Busbars in a steel duct, grooved along its top between them, must stay put while it is handled, yet slip lengthways when they grow hot. At three places a pair of crosspieces, one above and one below, squeezes the duct's plates onto the bars through rubber pads. This job is the upper crosspiece.

Sizes are in mm, x from the duct's middle, z from the top plate's outer face.

- Pad under it: 54 along x, 25 wide, centred at x -10; 3 thick, squeezed to 2.3.
- Bars below the pad at x -30, -10 and 10, each to be pressed with about 450 N.
- Two M6 screws come up through the duct at x ±54, with their heads below. Their ends reach z 11.
- It goes in from above between two lips 126 apart.
- At one of the three places a cover lies over it at z 16.
- Indoor use; 3,000 pieces a year.

The crosspiece spans two screws 108 apart and presses three bars with 450 N each. A plain length of 6061-T6 flat bar does this, 122 x 25 x 8, sawn, drilled and tapped.

The thickness comes from bending. The load sits off centre, so the left screw pulls 800 N, and the moment over the middle bar is 800 x 44 - 450 x 20 = 26,200 N mm. Over a section modulus of 25 x 8² / 6 = 267 mm³ that makes 98 MPa, well under the alloy's yield of about 240. A 6 mm bar would also hold, but would bend 2.4 times as far, and the pad is squeezed by only 0.7.

Both holes are tapped M6 right through, which gives 8 mm of thread and lets the screws be tightened from below. Loose nuts won't do: the bar's top is at z 10.3, and a 5.2 nut would leave 0.5 under the cover, too little for the screw's end.

At 122 long it passes between the lips with 2 to spare at each end. Its width matches the pad.

CAD program (CadQuery, mm):

```python
"""Upper clamp. Its underside is z = 0 here, and z 2.3 in the brief."""

import cadquery as cq

CLAMP_X = 54
CLAMP_L, CLAMP_W, CLAMP_T = 122, 25, 8
CLAMP_THREAD = 6
SIDES = (-1, 1)

hole = CLAMP_THREAD

result = (
    cq.Workplane("XY")
    .rect(CLAMP_L, CLAMP_W)
    .extrude(CLAMP_T)
    .faces(">Z")
    .workplane(origin=(0, 0, CLAMP_T))
    .pushPoints([(s * CLAMP_X, 0) for s in SIDES])
    .hole(hole)
)
```
